Two brackets hold a robot's bumper bar out from its rear wall. We need 40 a year.

Take the wall's outer face as y = 0, the top of the bar as z = 0, and the bracket's middle as x = 0.
- The wall is thin sheet with M5 nuts at z = 25 and 53, both at x = 0.
- The bar lies below z = 0, from y = 46.7 to 101.7. It has 5.5 mm holes at y = 59.7 and 85.7, and its top must stay at z = 0.
- A full-speed bump near one end of the bar can put 1,000 N on one bracket, towards the wall, at z = −11. The bracket must not bend for good.
- It is in plain view and gets knocked by feet.

A bump pushes the bar towards the wall, but below the lowest place where the bracket can bear on it. That lever sets the section. I make an L: one leg lies on the bar, the other goes up the wall.

With a 5 mm inner bend radius in 4.76 mm plate, the upright leg first touches the wall at z = 9.8. The moment there is 1,000 × (9.8 + 11) = 20.8 N m. A section 32 × 4.76 mm sees 172 MPa. S235 steel yields at 235, so it holds; 5052-H32 aluminium yields at about 190 and would leave hardly any margin.

The lower leg is 96 mm long, so it covers both bar holes and ends short of the bar's edge. The upright is 66 mm high, 13 mm past the upper nut. All four holes are 5.5 mm. The outer corners are rounded to 6 mm because feet meet them. Laser cutting and one bend need no tooling, and powder coat keeps rust off.

The model, in build123d:

```python
"""Bumper bracket."""

from build123d import *

UP = (0, 0, 1)
BACK = (0, 1, 0)
ABOVE = (Align.CENTER, Align.CENTER, Align.MIN)
PANEL_T = 2.28
PLATE_T = 4.76
STEEL_R = 5
CLEAR = {3: 3.4, 4: 4.5, 5: 5.5, 10: 10.5}
BOX_REAR = 166
BUMPER_TOP = 150
BRACKET_W = 32
BRACKET_L = 96
BRACKET_H = 66
BRACKET_SCREW_Z, BUMPER_BOLT_Y = (175, 203), (228, 254)


def at(origin, z=UP, x=None):
    """A place whose z axis points along z."""
    return Plane(origin, x_dir=x, z_dir=z).location


def bent(plane, points, t, r):
    """The section of bent sheet: points lie on its middle plane, r is the inner radius."""
    with BuildSketch(plane) as section:
        with BuildLine():
            FilletPolyline(*points, radius=r + t / 2)
        trace(line_width=t)
    return section.sketch


h = PLATE_T / 2
with BuildPart() as bracket:
    extrude(bent(Plane.YZ, [(h, BRACKET_H), (h, h), (BRACKET_L, h)], PLATE_T, STEEL_R), BRACKET_W / 2, both=True)
    fillet(bracket.edges().filter_by(Axis.Z).group_by(Axis.Y)[-1] + bracket.edges().filter_by(Axis.Y).group_by(Axis.Z)[-1], 6)
    with Locations(*[(0, y - BOX_REAR - PANEL_T) for y in BUMPER_BOLT_Y], *[at((0, 0, z - BUMPER_TOP), BACK) for z in BRACKET_SCREW_Z]):
        Cylinder(CLEAR[5] / 2, PLATE_T, align=ABOVE, mode=Mode.SUBTRACT)

result = bracket.part
```
